Two hydraulic motors drive a machine's tracks. Each is bolted to an upright steel ear, and the ears need tying together and the motors covering. Measure from the sprockets' axis, and sideways from the machine's middle.

- The ears' inner faces are 302 mm out. They are 10 mm thick, rise 90 mm above the axis, and are 145 mm high at the root.
- A front wall joins them, its rear face 187.5 mm ahead of the axis. The inside corners have a 15 mm radius.
- The motors' flanges are 130 mm square with 12 mm corners, centred on the axis. The motors go in from below.
- The track's inner face runs 105 mm from the axis, from 225 mm outward.
- A track pulls up to 6.5 kN fore and aft, 93 mm outside its ear's middle.
- Mud must fall out.
- 200 a year.

Alone, an ear would bend: 6.5 kN x 93 mm on a root 145 mm high and 10 mm thick is about 250 MPa, over the yield of S235. A plate welded between the ears, over and behind the motors, closes them into a box.

One laser-cut 6 mm sheet in S235 does this with a single fold. It lies 69 mm above and behind the axis, 4 mm off the flanges. The fold's inside radius of 20 mm still clears their rounded corners by 2 mm. The rear face stops 45 mm below the axis and the bottom stays open, so motors go in and mud drops out.

Outboard of 205 mm the folded corner is cut away where the track passes. This leaves 17 mm to the track; uncut, the gap would be 9 mm. Two 18 mm corners come off at the front to clear the wall's bends. Cut edges are broken by 0.3 mm.

The model, in CadQuery:

```python
"""Carrier cover."""

import cadquery as cq

SIDES = (-1, 1)  # left, right
EDGE_BREAK = 0.3  # brushed or milled off the cut edges that a hand meets; pieces under 300 long are tumbled instead
TRACK_W = 350
GAUGE = 800
WHEEL_PITCH = 275
SPROCKET_X = 650
CROSS = (80, 40, 4)
CROSS_XS = [(k + 0.5) * WHEEL_PITCH for k in range(-2, 2)]
CARRIER_T, CARRIER_Y, CARRIER_H = 10, 312, 180  # the plate that carries both travel motors
COVER_T, COVER_ROOM, COVER_BEND, COVER_REACH = 6, 69, 20, 45  # boxes the carrier's two ears in, over and behind the motors

front, half = CROSS_XS[-1] + CROSS[0] / 2 + CARRIER_T - SPROCKET_X, CARRIER_Y - CARRIER_T
inside, outside = COVER_ROOM, COVER_ROOM + COVER_T
bend = COVER_ROOM - COVER_BEND  # where the flats meet the bend
bend_w = GAUGE - TRACK_W - 40  # the bend that is left between the tracks

cover = (
    cq.Workplane("XZ")
    .moveTo(front, inside)
    .lineTo(bend, inside)
    .tangentArcPoint((inside, bend), relative=False)
    .lineTo(inside, -COVER_REACH)
    .lineTo(outside, -COVER_REACH)
    .lineTo(outside, bend)
    .tangentArcPoint((bend, outside), relative=False)
    .lineTo(front, outside)
    .close()
    .extrude(half, both=True)
    .edges("|Z and <X")
    .chamfer(18)  # clears the carrier's bend
)

for s in SIDES:
    room = CARRIER_H - COVER_REACH
    track = cq.Workplane(origin=(COVER_REACH, s * (bend_w / 2 + half) / 2, COVER_REACH)).box(
        room, half - bend_w / 2, room, centered=(False, True, False)
    )
    cover = cover.cut(track)  # the track passes here

# the cut outline on both faces of the sheet, without the corners through its wall and the smooth edges of the bend
result = cover.edges().filter(
    lambda e: abs(e.Length() - COVER_T) > 0.001 and abs(e.Length() - bend_w) > 0.001
).chamfer(EDGE_BREAK)
```
